A suction fan holds a window cleaning robot on the glass, and this part must collect the air that its impeller throws out, lead it past the motor to cool it, and carry the motor. From the duct cover's top, z = 0, the 61.6 mm impeller reaches up to z = 8.2 mm, and the motor, 34 mm across, hangs above it from a base at z = 28.7 mm with four M3 threads on an 8 mm radius; its leads leave at the base and must clear the spinning bell, which ends at z = 24.7 mm. The cover offers a round groove 0.5 mm deep between radii of 32.9 and 35.1 mm, and four screw posts for 2.9 mm screws at 40 mm radius, 8 mm high and turned 45° from the motor's threads; a collar of the shell, 26 mm in inner radius, comes down to z = 14.7 mm, with a notch for the leads on the side toward one of the posts, and the panel is at z = 33 mm. The fan reaches 33,000 rpm in damp air, and 50,000 housings are needed a year.

The impeller is wide and the motor narrow, so the housing is a stepped bell. Its lower part has an inside radius of 33 mm, which leaves about 2 mm round the impeller, and its foot stands in the cover's groove. The shoulder at z = 14.5 mm ends just under the shell's collar, so the exhaust stays inside that collar.

Above it a barrel surrounds the motor with a gap of about 2.4 mm. Air rises through the gap and leaves by eight slots, 7 mm wide. Seven are nearly full height. The eighth starts at z = 25.9 mm, and its high sill keeps the leads 1.2 mm above the bell's edge. Ribs stiffen the pillars between the slots, and eight vanes under the shoulder take swirl out of the air.

The 2 mm top carries the motor on four screws, and four ears meet the posts. PC-ABS stays stiff near a warm motor better than plain ABS. The slots run out through the top's edge, so the mould's two halves can shut off on each other and no slides are needed for them. Under the ears, though, the lower half must also form the wall's outside. With the draft of the rest, the wall would narrow there by 0.14 mm from foot to ear, an undercut that catches on the steel. So the wall under each ear is thickened over the ear's width, and its outside leans outward from 35 mm radius at the foot to 35.15 mm at the ear.

The part in build123d (millimetres):

```python
"""Fan housing. Collects the impeller's air and leads it past the motor, which hangs from its top.

Here z = 0 is the glass, and the duct cover's top is at z = 51.5.
"""

import math
from build123d import *

WALL = 2
DRAFT = 0.6
CLEAR_D = 3.2
COVER_Z = 49
COVER_T = 2.5
COVER_TOP = COVER_Z + COVER_T
FAN_SEAT_Z = 59.7
FAN_H = 20.5
FAN_SCREW_R = 8
FAN_BASE_Z = FAN_SEAT_Z + FAN_H
HOUSING_R, SHOULDER_Z, BARREL_R, BARREL_SLOTS = 35, 66, 21.5, 8
FAN_LEAD_TURN, FAN_LEAD_SILL = 45, FAN_BASE_Z - 2.8  # the slot for the fan's leads; its high sill keeps them off the bell
EAR_R, EAR_Z, HOUSING_SINK = 40, 59.5, 0.5


def tan(degrees):
    return math.tan(math.radians(degrees))


def prism(outline, z0, z1, draft=DRAFT):
    """An outline drawn from height z0 to z1; it narrows by the draft on its way, or widens if that is negative."""
    way, solids = math.copysign(1, z1 - z0), []
    for face in outline.faces():
        solid = Solid.extrude(face.moved(Pos(0, 0, z0)), (0, 0, z1 - z0))
        sides = [f for f in solid.faces() if abs(f.normal_at().Z) < 0.5]
        solids.append(solid.draft(sides, Plane((0, 0, z0), z_dir=(0, 0, way)), draft) if draft else solid)
    return Compound(solids)


def turned(*profile):
    """The solid of revolution about z of a profile of (r, z) or (r, z, corner radius)."""
    with BuildPart() as solid:
        with BuildSketch(Plane.XZ) as section:
            Polygon(*[p[:2] for p in profile], align=None)
            for r, z, radius in (p for p in profile if len(p) == 3):
                fillet(section.vertices().sort_by_distance((r, z, 0))[0], radius)
        revolve(axis=Axis.Z)
    return solid.part


def pin(d, z0, z1, draft=DRAFT):
    """A round boss or core pin, d across at z0."""
    return turned((0, z0), (d / 2, z0), (d / 2 - abs(z1 - z0) * tan(draft), z1), (0, z1))


def rib(x0, x1, y0, y1, z0, z1, draft=DRAFT):
    """A drafted block with its root at z0."""
    return prism(Face.make_rect(abs(x1 - x0), abs(y1 - y0)).moved(Pos((x0 + x1) / 2, (y0 + y1) / 2)), z0, z1, draft)


def housing_room():
    """(r, z) up the inside of the fan housing."""
    return [(HOUSING_R - WALL, COVER_TOP - HOUSING_SINK), (HOUSING_R - WALL - 0.25, SHOULDER_Z - WALL, 0.8), (BARREL_R - WALL, SHOULDER_Z - WALL, 2), (BARREL_R - WALL - 0.3, FAN_BASE_Z)]


foot, top = COVER_TOP - HOUSING_SINK, FAN_BASE_Z + WALL
with BuildPart() as housing:
    add(turned((HOUSING_R, foot), (HOUSING_R - 0.25, SHOULDER_Z, 2.5), (BARREL_R, SHOULDER_Z, 1), (BARREL_R - 0.3, top, 1.5), (4, top), (4, FAN_BASE_Z), *housing_room()[::-1]))
    for k in range(BARREL_SLOTS):
        with Locations(Rot(0, 0, FAN_LEAD_TURN + 360 * k / BARREL_SLOTS)):
            add(rib(BARREL_R - 4, BARREL_R + 2, -3.5, 3.5, SHOULDER_Z + 1.5 if k else FAN_LEAD_SILL, top + 1, -1), mode=Mode.SUBTRACT)
    with PolarLocations(0, BARREL_SLOTS, 180 / BARREL_SLOTS):
        add(rib(BARREL_R - 1, BARREL_R + 3, -0.7, 0.7, SHOULDER_Z - 0.5, top - 4))
        add(rib(BARREL_R + 1, HOUSING_R - 1.5, -0.7, 0.7, SHOULDER_Z - 1, FAN_SEAT_Z + 1.3))  # guide vanes
    with PolarLocations(0, 4, 45):  # under the ears the wall leans outward, to leave the lower mould half
        add(turned((HOUSING_R - 1, foot), (HOUSING_R, foot), (HOUSING_R + 0.15, EAR_Z), (HOUSING_R - 1, EAR_Z)) & rib(HOUSING_R - 3, HOUSING_R + 1, -3.6, 3.6, foot, EAR_Z + 1))
    with BuildSketch(Plane.XY.offset(EAR_Z)):
        with PolarLocations(EAR_R - 2, 4, 45):
            SlotCenterToCenter(4, 7)
        Circle(HOUSING_R - 1, mode=Mode.SUBTRACT)
        with PolarLocations(EAR_R, 4, 45):
            Circle(CLEAR_D / 2, mode=Mode.SUBTRACT)
    extrude(amount=WALL)
    with PolarLocations(FAN_SCREW_R, 4):
        add(pin(3.3, FAN_BASE_Z, top, 0), mode=Mode.SUBTRACT)

result = housing.part
```
